Two of these parts carry the tray tower of a serving robot, one on each side, and 6,000 are needed a year. Take heights from the steel deck they stand on, x sideways and y lengthwise from its centre. The deck has M6 nuts at x 94, y ±44, and M8 screw heads, 14 mm across, at x 80, y ±70. Each part holds two 20 mm square uprights, which start 229 mm up at y ±215 with their outer faces at x 65; they have M5 threads at 241 and 309 mm and a through bolt at 263 mm. Between them hangs a plastic trough, which widens a little toward the sides. At x 70 it has its underside 75.4 mm up, outer sides at y ±199.7, lower corners of 153.7 mm radius; its ribs bear on the uprights' inner faces. Outside, a shell leaves room to y ±225 at the uprights, ±204 at 141 mm up and ±170 at 76 mm. Below it a collar, 45 to 52 mm up, leaves only an opening of 137 mm radius round the deck's centre, cut off at x ±110. Two spacers with M5 screws, for a low tray, must rest 71 mm up at x 50, y ±32. The worst load is 290 N down at each upright. The maker cannot weld.

The load has to pass under the trough and up again at both ends, so the part is a flat gusset shaped like a wide U. Cut from 4.76 mm steel, it needs no welding: one bend makes the foot and another a small shelf.

The gusset's inner edge follows the trough with 1.3 mm of clearance. The worst section is where the lower edge steps up, near y 110, and 32 mm of depth remains: 290 × (215 − 110) / (4.76 × 32² / 6) = 37 MPa. The arms narrow to 16.5 mm at the uprights, where the lever is nearly gone, and stop at y 222, inside the shell.

The foot turns outward for 40 mm and has two 6.6 mm holes. The shelf, 84 mm long, is bent inward at 71 mm with two holes for M5 threads. Relief cuts at its ends keep the bend from tearing. Zinc plating protects the steel from spills.

CAD program (build123d, mm):

```python
"""Cradle, drawn on the +x side. A gusset that runs under the trough (the "window" below), from the deck out to a front and a rear upright.
Here z counts from the ground under the robot; the deck's top, the brief's datum, is at z = UPPER_TOP = 440.87."""

from build123d import *

WALL = 3  # mouldings
DECK_T = 4.76
PLATE_T = 6.35
CLEAR = {3: 3.4, 4: 4.5, 5: 5.5, 6: 6.6, 8: 9}  # ISO 273 medium clearance holes
FAR = 300  # beyond every shell
SIDES = (1, -1)


def corners(pitch_x, pitch_y):
    return [(sx * pitch_x / 2, sy * pitch_y / 2) for sx in SIDES for sy in SIDES]


PLATE_Z = 70  # the castors' height
LOWER_POST_L = 129
UPPER_POST_L = 226
PLATE_TOP = PLATE_Z + PLATE_T
MID_Z = PLATE_TOP + LOWER_POST_L
MID_TOP = MID_Z + DECK_T
UPPER_Z = MID_TOP + UPPER_POST_L
UPPER_TOP = UPPER_Z + DECK_T
WINDOW_Y = 196
WINDOW_Z0 = 520
WINDOW_R0 = 150
TRAY_Z = (734, 965)
TRAY_H = 22
LOW_TRAY_Z = 573
LOW_TRAY_H = 19
CARRIER_H, CARRIER_BOLT_H = 22, 14
LOW_CARRIER_Z = LOW_TRAY_Z - LOW_TRAY_H - CARRIER_H
STILTS = corners(100, 64)
STILT_L = 20
UPRIGHT = 20
UPRIGHT_X = 55
UPRIGHT_Y = 215
UPRIGHT_Z = 670
CRADLE_X = UPRIGHT_X + UPRIGHT / 2
CRADLE_EDGE = ((58, UPPER_TOP), (58, UPPER_TOP + 24), (112, 478), (116, 497), (150, 501), (183, 545), (203, 590), (216, 650), (222, 680), (222, 762))  # (y, z)
CRADLE_FOOT_L, CRADLE_FOOT_SCREWS, CRADLE_SCREW_Z = 40, corners(188, 88), (682, 750)
SHELF_X, SHELF_L, SHELF_Z, SHELF_RELIEF = 38, 84, LOW_CARRIER_Z - STILT_L, 6  # bent inward, under the low carrier's spacers
CARRIER_BOLT_Z = [z - TRAY_H - CARRIER_H + CARRIER_BOLT_H for z in TRAY_Z]
BRIDGE_Y = UPRIGHT_Y - UPRIGHT / 2


def holes(places, diameter, mode=Mode.SUBTRACT):
    """Round holes in the sketch that is being drawn, or their plugs in a sketch that cuts."""
    with Locations(*places):
        Circle(diameter / 2, mode=mode)


def bent(points, t):
    """The section of a bent sheet. It lies left of a line through the points; inside radii are one thickness."""
    line = [Vector(p) for p in points]
    lefts = [(b - a).normalized().rotate(Axis.Z, 90) for a, b in zip(line, line[1:])]
    pairs = list(zip([lefts[0], *lefts], [*lefts, lefts[-1]]))
    other = [p + (a + b) * (t / (1 + a.dot(b))) for p, (a, b) in zip(line, pairs)]
    with BuildSketch() as section:
        with BuildLine():
            Polyline(*line, *other[::-1], close=True)
        make_face()
        for p, q, (a, b) in list(zip(line, other, pairs))[1:-1]:
            inner, outer = (q, p) if a.cross(b).Z > 0 else (p, q)
            fillet(section.vertices().sort_by_distance(inner)[0], t)
            fillet(section.vertices().sort_by_distance(outer)[0], 2 * t)
    return section.sketch


top, gap, root = CRADLE_EDGE[-1][1], WALL + 2, SHELF_Z - 2 * DECK_T - 2
with BuildPart() as cradle:
    extrude(Plane.XZ * bent([(CRADLE_X, top), (CRADLE_X, UPPER_TOP), (CRADLE_X + CRADLE_FOOT_L, UPPER_TOP)], DECK_T), FAR, both=True)
    with BuildSketch(Plane.YZ) as outline:
        Polygon(*CRADLE_EDGE, *[(-y, z) for y, z in CRADLE_EDGE[::-1]], align=None)
        fillet(outline.vertices().filter_by_position(Axis.Y, UPPER_TOP + 1, top - 1), 6)
        with Locations((0, WINDOW_Z0 - gap)):
            RectangleRounded(2 * (WINDOW_Y + gap), 2 * FAR, WINDOW_R0 + gap, align=(Align.CENTER, Align.MIN), mode=Mode.SUBTRACT)
        with Locations((0, UPRIGHT_Z + 2)):
            RectangleRounded(2 * BRIDGE_Y + 1, FAR, 15, align=(Align.CENTER, Align.MIN), mode=Mode.SUBTRACT)
        holes([(side * UPRIGHT_Y, z) for side in SIDES for z in (*CRADLE_SCREW_Z, CARRIER_BOLT_Z[0])], CLEAR[5])
        with Locations((0, root)):
            Rectangle(SHELF_L, FAR, align=(Align.CENTER, Align.MIN), mode=Mode.SUBTRACT)
            with GridLocations(SHELF_L + SHELF_RELIEF, 0, 2, 1):
                Rectangle(SHELF_RELIEF, FAR, align=(Align.CENTER, Align.MIN), mode=Mode.SUBTRACT)
                Circle(SHELF_RELIEF / 2, mode=Mode.SUBTRACT)
    extrude(amount=FAR, mode=Mode.INTERSECT)
    extrude(Plane.XZ * bent([(CRADLE_X + DECK_T, root), (CRADLE_X + DECK_T, SHELF_Z), (SHELF_X, SHELF_Z)], DECK_T), SHELF_L / 2, both=True)
    with Locations(*[(x, y, SHELF_Z) for x, y in STILTS if x > 0]):
        Hole(5 / 2)
    with Locations(*[(x, y, UPPER_TOP) for x, y in CRADLE_FOOT_SCREWS if x > 0]):
        Hole(CLEAR[6] / 2)

result = cradle.part
```
